- Seals and displaces titrant in a 20 mL glass burette; the liquid is below it.
- Glass: bore 25 mm within 0.01, stroke 42 mm.
- A steel core enters from above. Measured from the piston's underside, its foot is at 2.5 and is 22.4 across; an O-ring 19 x 2 lies round it at 4.75; a flange 23.0 across ends at 8.0. It must hold the piston without screws.
- The push rod's end is at 10.5.
- Loads: 120 N down at a stall, 55 N up.
- Acids, alkalis and iodine may touch only this part and the glass; core and ring stay dry.
- 300 a year.

PTFE resists all these titrants and slides dry on glass, but it creeps. So I turn a cup whose thin wall is backed by the core's O-ring. A lip of 25.08 mm stands opposite that ring and seals; the rest of the outside is 24.7 mm and stays clear.

Inside, the bore is 22.5 mm, which squeezes the 2 mm ring to 1.75 mm. The mouth is 23.6 mm with a 20° lead-in, so the ring, 23.0 mm across, enters without being cut.

The core's flange snaps into a groove of 23.1 mm. The neck above it stretches 0.5 / 22.5 = 2.2% as it passes and then holds 0.25 mm on each side. In the glass the cup has only 0.15 mm of room, so it cannot open and let go.

The core needs a vent to seat and stay, as its ring shuts the cup's air in over the last 2 mm. The core is still drawn solid: under it that is 0.8 mL, pressed into the 0.06 mL left round the ring; it would pass 10 bar, which on 398 mm² pushes the core out with about 400 N. So I ask the core's designer for a 1.5 mm hole along its axis from foot to top, before the parts are made. The air leaves upward through it, and the cup's floor stays whole against the titrant.

The wall at the groove is 0.8 mm, where 55 N makes about 0.9 MPa. Downward force goes straight into the 2.5 mm floor.

The model, in CadQuery:

```python
"""Piston."""

import math
import cadquery as cq

EDGE = 0.3
BORE = 25
PISTON_H = 10
PISTON_D, LIP_D, CUP_BORE, SNAP_D, PISTON_FLOOR, CORE_TOP = BORE - 0.3, BORE + 0.08, 22.5, 23.1, 2.5, 8  # a PTFE cup that seals by its own lip; the core's flange snaps in above the ring
LIP_Z = 4.75
CUP_MOUTH, CUP_SLOPE, RAMP_Z = 23.6, math.tan(math.radians(20)), 6.1  # ISO 3601-2 lead-ins for the ring, at the mouth and from the snap's groove to its seat
MOUTH_Z, SNAP_Z = PISTON_H - (CUP_MOUTH - CUP_BORE) / 2 / CUP_SLOPE, RAMP_Z + (SNAP_D - CUP_BORE) / 2 / CUP_SLOPE
CUP_RAMP = [(SNAP_D, SNAP_Z), (CUP_BORE, RAMP_Z)]
PISTON = [(0, 0), (PISTON_D, 0), (PISTON_D, LIP_Z - 1.3), (LIP_D, LIP_Z - 0.7), (LIP_D, LIP_Z + 0.7), (PISTON_D, LIP_Z + 1.3), (PISTON_D, PISTON_H), (CUP_MOUTH, PISTON_H), (CUP_BORE, MOUTH_Z),
          (CUP_BORE, CORE_TOP), (SNAP_D, CORE_TOP), *CUP_RAMP, (CUP_BORE, PISTON_FLOOR), (0, PISTON_FLOOR)]

piece = (
    cq.Workplane("XZ")
    .polyline([(d / 2, z) for d, z in PISTON])
    .close()
    .revolve(360, (0, 0), (0, 1))
)
piece = piece.faces("<Z").edges().chamfer(EDGE)
piece = piece.faces(">Z").edges(cq.selectors.RadiusNthSelector(0)).fillet(0.2)
piece = piece.edges("%CIRCLE").filter(lambda e: abs(e.Center().z - MOUTH_Z) < 1e-3).fillet(1)

result = piece
```
